This cover closes the underside of a micro servo, over its circuit board. Heights are from the middle of its base.

Requirements:
- Meet the middle case at z 5.5, where that is 23.2 x 12.2 mm with 0.9 mm walls, and locate it sideways. For this its walls are rebated on the inside, 0.48 mm deep and 0.9 mm high, along the middle 17.1 mm of each long side and 6.1 mm of each end.
- Clear the board, 20.4 x 9.6, underside at z 2.0, with soldered tags down to z 1.5; keep board and motor from creeping down.
- Back the potentiometer, whose underside is at z 10.4 and x -5.5, while a gear is pushed on from above. The board has notches there, 1.8 mm wide, from y ±3.7 outwards.
- Clear the 10 mm motor can at x 6.1.
- Take four screws from below at x ±10.2, y ±4.7: 1.2 mm shank, head 1.8 x 0.5, nothing proud.
- Let out a lead of three 1.2 mm wires side by side at the -x end, and hold it against a tug.
- The servo drops into a 24 x 13 mm space.

A shell with a 0.8 mm floor does the closing; the work is in what stands inside it. It is moulded in nylon, which flows into locating lips 0.43 mm thick.

Two pillars pass through the board's notches and end 0.05 mm under the potentiometer, so a push from above goes into the cover and not into the solder joints. They are only 1 mm thick, so each is tied to the side wall up to the top of the lips. Four low ribs end 0.2 mm under the board.

The lead leaves through a notch 3.7 mm wide and 1 mm high. The closed seam squeezes the 1.2 mm wires by a sixth, which is the strain relief, with no extra clamp. Counterbores 0.6 mm deep sink the screw heads.

The rim stands 0.1 mm proud of the middle case, and the walls taper by 1.5 degrees. At 23.4 x 12.4 mm it still drops into its space.

The model, in CadQuery:

```python
"""Bottom cover. Origin: the middle of the base. It stands a little proud of the middle case."""

import math
import cadquery as cq

DRAFT = 0.5


def tan(angle):
    return math.tan(math.radians(angle))


CENTRES = 6
MOTOR_CENTRES = 5.6
OUTPUT_X = -5.5
PIN_X = OUTPUT_X + CENTRES
MOTOR_X = PIN_X + MOTOR_CENTRES
CASE_L, CASE_W, CASE_R, WALL = 23, 12, 0.6, 0.9
COVER_H = 5.5
MIDDLE_H = 11
COVER_DRAFT, COVER_FLOOR, COVER_STEP, EDGE_R = 1.5, 0.8, 0.1, 0.2
FLARE = MIDDLE_H * tan(DRAFT)
SEAM_L, SEAM_W = CASE_L + 2 * FLARE, CASE_W + 2 * FLARE
UPPER_SEAM = COVER_H + MIDDLE_H
LIP_T = 0.43
LIP_H = 0.8
LIP_L = 16.8
LIP_W = 5.8
LIP_TAPER = 5
SCREW_X, SCREW_Y, POST_D = 10.2, 4.7, 2.4
SCREW_CLEAR = 1.3
HEAD_BORE = 1.9
HEAD_SEAT = 0.6
DECK_SINK = 0.8
DECK_T = 0.9
POT_DECK_T = 1.3
MOTOR_PLAY = 0.15
CORNERS = [(sx * SCREW_X, sy * SCREW_Y) for sx in (-1, 1) for sy in (-1, 1)]
DECK_TOP = UPPER_SEAM - DECK_SINK
END_PLAY = 0.05
MOULD_PLAY = 0.2
MOTOR_D = 10
MOTOR_FLATS = 8
MOTOR_L = 12
POT_H = 4
BOARD_T = 0.8
DECK_UNDER, POT_TOP = DECK_TOP - DECK_T, DECK_TOP - POT_DECK_T
BOARD_TOP = DECK_UNDER - MOTOR_L
BOARD_Z = BOARD_TOP - BOARD_T
RIB_XS, RIB_T, RIB_Y = (-7.6, 3), 0.7, 4
PILLAR_T, PILLAR_Y, PILLAR_W = 1, 4, 1.05
WIRE_D, NOTCH_W, NOTCH_H = 1.2, 3.7, 1  # the seam squeezes the insulation by a sixth, as strain relief


def level(z):
    """A horizontal workplane at height z."""
    return cq.Workplane("XY", origin=(0, 0, z))


def lips(length, width):
    """The locating lips of a seam: along the four walls, clear of the corner posts."""
    inset = 2 * (WALL - LIP_T)
    along = level(COVER_H).rect(length - inset, LIP_W).extrude(LIP_H, taper=LIP_TAPER)
    across = level(COVER_H).rect(LIP_L, width - inset).extrude(LIP_H, taper=LIP_TAPER)
    return along.union(across)


def room(length, width, top, depth):
    """The room inside the walls, less the four screw posts."""
    posts = level(top).pushPoints(CORNERS).circle(POST_D / 2).extrude(-depth, taper=-DRAFT)
    return (
        level(top)
        .rect(length - 2 * WALL, width - 2 * WALL)
        .extrude(-depth, taper=DRAFT)
        .cut(posts)
    )


def relief(top, depth):
    """What cuts the two posts beside the motor back from its can."""
    flats = (
        level(top)
        .center(MOTOR_X, 0)
        .rect(MOTOR_FLATS + 2 * MOTOR_PLAY, 2 * SCREW_Y)
        .extrude(-depth, taper=DRAFT)
    )
    return (
        level(top)
        .center(MOTOR_X, 0)
        .circle(MOTOR_D / 2 + MOTOR_PLAY)
        .extrude(-depth, taper=DRAFT)
        .intersect(flats)
    )


cover = (
    level(COVER_H)
    .placeSketch(
        cq.Sketch()
        .rect(SEAM_L + 2 * COVER_STEP, SEAM_W + 2 * COVER_STEP)
        .vertices()
        .fillet(CASE_R + COVER_STEP)
    )
    .extrude(-COVER_H, taper=COVER_DRAFT)
    .faces("<Z")
    .edges()
    .fillet(EDGE_R)
)
cover = cover.union(lips(SEAM_L, SEAM_W))

lip_top = COVER_H + LIP_H
cover = cover.cut(room(SEAM_L, SEAM_W, lip_top, lip_top - COVER_FLOOR))
cover = cover.cut(relief(lip_top, lip_top - COVER_FLOOR))

# Ribs just under the board, which keep it and the motor from creeping down
in_wall = SEAM_W / 2 - WALL + LIP_T / 2
cover = cover.union(
    level(COVER_FLOOR)
    .pushPoints([(x, side * (RIB_Y + in_wall) / 2) for x in RIB_XS for side in (-1, 1)])
    .rect(RIB_T, in_wall - RIB_Y)
    .extrude(BOARD_Z - COVER_FLOOR - MOULD_PLAY)
)

# Two pillars that pass the board and back the potentiometer, tied to the wall up to the top of the lips
pillar_top = POT_TOP - POT_H - END_PLAY
swell = (pillar_top - COVER_FLOOR) * tan(DRAFT)
for top, outside in ((pillar_top, PILLAR_Y + PILLAR_W), (lip_top, in_wall)):
    height = top - COVER_FLOOR
    inner, outer = PILLAR_Y - swell, outside + height * tan(DRAFT)
    cover = cover.union(
        level(COVER_FLOOR)
        .pushPoints([(OUTPUT_X, side * (inner + outer) / 2) for side in (-1, 1)])
        .rect(PILLAR_T + 2 * swell, outer - inner)
        .extrude(height, taper=DRAFT)
    )

# Notch that grips the lead
notch = (
    cq.Workplane("XY")
    .box(4 * WALL, NOTCH_W, COVER_H, centered=(True, True, False))
    .edges("|X")
    .fillet(WIRE_D / 4)
    .translate((-SEAM_L / 2, 0, COVER_H - NOTCH_H))
)
cover = cover.cut(notch)

# Screw holes, counterbored from below
cover = cover.cut(
    level(COVER_H)
    .pushPoints(CORNERS)
    .circle(SCREW_CLEAR / 2 + COVER_H * tan(DRAFT))
    .extrude(-COVER_H, taper=DRAFT)
)
cover = cover.cut(level(0).pushPoints(CORNERS).circle(HEAD_BORE / 2).extrude(HEAD_SEAT))

result = cover
```
